- Under a safety cabinet's work surface, used air leaves through an opening in a trough floor, down to HEPA filters. This part keeps dropped wipes and gloves out of the opening.
- Heights are from the trough floor, x from the cabinet's back, y from mid-width.
- A 15 mm high kerb surrounds the opening; its outer faces are at x 208.5 and 401.5 mm and y ±587.5.
- Legs of the removable work surface stand behind x 194 and ahead of x 614. Above the opening its lowest edges hang at 43.5 mm.
- Three drip channels, 30 mm wide and 12 mm high, are welded across its top at y 0 and ±299.5. They run from x 197 to 450, in line with legs of the work surface. No liquid may fall through beside them.
- Air: 1,090 m³/h.
- Staff lift it out by hand to wipe the trough. The chamber is 1,200 mm wide, the trough below it 1,297 mm inside.
- It meets spilled cultures, water and 70% ethanol.
- Yearly need: 300.

This has to pass air, stop wipes and gloves and come out without tools, so it is a loose, slotted cover that stands over the kerb on its own two folded edges. I make it from 1.5 mm stainless 304, laser-cut, bent and, once the channels are welded on, passivated; a coating would chip where it is lifted in and out.

- **Height.** At 20 mm its underside clears the kerb by 3.5 mm. The channels on top then end at 32 mm, 11.5 mm below the work surface's edges.
- **Plan.** It covers x 204 to 405, outside the kerb and 10 mm from the rear legs. At 1,190 mm long it lifts out with 5 mm to spare at each end.
- **Slots.** There are 144, each 48 x 10 mm, with 10 mm webs. Together they open 0.066 m², so the air passes at 0.303 / 0.066 = 4.6 m/s.
- **Plain bands.** The slots form four fields. Between them 69.5 mm stay closed, which leaves about 20 mm of solid sheet on each side of a channel.
- **Ends.** Each end has a tab 150 mm wide, folded down to 15 mm below the top, with its outer face at y ±595. Without the tabs nothing would hold the guard endwise. In the wider trough it could slide 53 mm to one side, which would bare some 44 mm of the opening and let drips fall beside the channels into the slots. The tabs reach 10 mm below the kerb's top and leave 6 mm of play each way, so drips still land in the channels.
- **Front edge.** The channels start only 3 mm from the rear legs. With its front edge at x 405 the guard can slide back 2 mm before that edge meets the kerb, so the channels stay 1 mm clear of the legs. At x 412 it could slide back 9 mm, and the legs would then come down on the channels.

The model, in CadQuery:

```python
"""Filter guard."""

import cadquery as cq

SHEET = 1.5
CHAMBER = 600
SECTION = 299.5
GUARD_X = (204, 405)
GUARD_H = 20
TAB = (150, 15)  # width, and reach below the top


def slots(body, place, length, width, pitch, count, depth=4):
    """Cuts a grid of slots about a place."""
    grid = (
        cq.Workplane("XY", origin=place)
        .rarray(*pitch, *count)
        .slot2D(length, width)
        .extrude(depth, both=True)
    )
    return body.cut(grid)


x0, x1 = GUARD_X

# Sheet bent to an inside radius of one thickness
guard = (
    cq.Workplane("XZ")
    .polyline([
        (x1, 0),
        (x1, GUARD_H),
        (x0, GUARD_H),
        (x0, 0),
        (x0 + SHEET, 0),
        (x0 + SHEET, GUARD_H - SHEET),
        (x1 - SHEET, GUARD_H - SHEET),
        (x1 - SHEET, 0),
    ])
    .close()
    .extrude((2 * CHAMBER - 10) / 2, both=True)
)
guard = guard.edges("|Y").edges(">>Z[-2]").fillet(SHEET)
guard = guard.edges("|Y").edges(">Z").fillet(2 * SHEET)

# A tab folded down at each end, between two relief cuts, catches the kerb
y1, low = CHAMBER - 5, GUARD_H - TAB[1]
tabs = (
    cq.Workplane("YZ", origin=((x0 + x1) / 2, 0, 0))
    .polyline([
        (y1, low),
        (y1, GUARD_H),
        (-y1, GUARD_H),
        (-y1, low),
        (-y1 + SHEET, low),
        (-y1 + SHEET, GUARD_H - SHEET),
        (y1 - SHEET, GUARD_H - SHEET),
        (y1 - SHEET, low),
    ])
    .close()
    .extrude(TAB[0] / 2, both=True)
)
tabs = tabs.edges("|X").edges(">>Z[-2]").fillet(SHEET)
tabs = tabs.edges("|X").edges(">Z").fillet(2 * SHEET)
reliefs = (
    cq.Workplane("XY", origin=((x0 + x1) / 2, 0, 0))
    .rarray(1, 2 * y1, 1, 2)
    .rect(TAB[0] + 2 * SHEET, 6 * SHEET)
    .extrude(2 * GUARD_H)
)
guard = guard.cut(reliefs).union(tabs)

for k in (-1.5, -0.5, 0.5, 1.5):
    guard = slots(guard, ((x0 + x1) / 2, k * SECTION, GUARD_H), 48, 10, (58, 20), (3, 12))

result = guard
```
